Closes the top of a small double-acting air cylinder while a piston rod passes through it.

Requirements:
- Seat: 22 mm bore, 5 mm from its ledge to the lower edge of a circlip groove. The ledge is open to 20.8 mm inside. The lowest 3.5 mm of the seat is truly cylindrical; above that it widens.
- Rod: 5 mm, sliding 4.9 mm a stroke. Its friction is lost to the grip.
- The piston stops against the underside on a raised face 12 mm across.
- Air at 8 bar lifts the cover with 288 N.
- Fitted by hand from above, and taken out for service.
- Dry filtered air, 5 to 60 °C.
- Quantity: 600 a year.

The cover is a plain disc turned from aluminium bar, 21.98 mm across and 5 mm thick, so it fills the seat between ledge and circlip. The thickness leaves room for two O-ring grooves at the same height, one outside and one in the bore.

Both grooves are 2 mm wide and lie at mid-height, 1.5 to 3.5 mm from either face. The outer ring therefore stays within the cylindrical part of the seat. Because everything is symmetrical, the cover cannot be fitted upside down.

The outer ring, 19 x 1.5 mm, stands still and gets 20% squeeze. The one on the rod, 5 x 1.5 mm, gets 12%, because its friction costs grip. The rod's hole is 5.1 mm, chamfered at both ends. Between the groove floors, 19.6 and 7.64 mm across, 6 mm of solid metal remains to take the piston's landing.

The model, in FreeCAD:

```python
"""Cylinder cover. The same either way up"""

import FreeCAD as App
import Part
from FreeCAD import Vector

BREAK = 0.3  # small lead-in
SLIP = 0.02  # locating clearance on a diameter
GLAND_W = 2
GLAND_H = 1.2
SLIDING_GLAND_H = 1.32  # 12% squeeze of a 1.5 mm cord, for low friction on the rod
COVER_D = 22
COVER_T = 5
ROD_D, ROD_HOLE = 5, 5.1


def chamfered_mouth(d, size=BREAK):
    return Part.makeCone(d / 2, d / 2 + size, size, Vector(0, 0, -size))


def gland(d, z, height=GLAND_H, outside=True):
    """The ring of an O-ring groove with its middle at z, for a sealing face of diameter d."""
    floor, past = (d - 2 * height, d + 1) if outside else (d + 2 * height, d - 1)
    base = Vector(0, 0, z - GLAND_W / 2)
    outer = Part.makeCylinder(max(floor, past) / 2, GLAND_W, base)
    inner = Part.makeCylinder(min(floor, past) / 2, GLAND_W, base)
    return outer.cut(inner)


COVER_GLAND = COVER_T / 2

cover = Part.makeCylinder((COVER_D - SLIP) / 2, COVER_T)
cover = cover.makeChamfer(BREAK, [e for e in cover.Edges if isinstance(e.Curve, Part.Circle)])

cover = cover.cut(Part.makeCylinder(ROD_HOLE / 2, COVER_T))
mouth = chamfered_mouth(ROD_HOLE)
cover = cover.cut(mouth.translated(Vector(0, 0, COVER_T)))
cover = cover.cut(mouth.rotated(Vector(0, 0, 0), Vector(1, 0, 0), 180))

cover = cover.cut(gland(COVER_D, COVER_GLAND))
cover = cover.cut(gland(ROD_D, COVER_GLAND, SLIDING_GLAND_H, outside=False))

result = cover
Part.show(result)
```
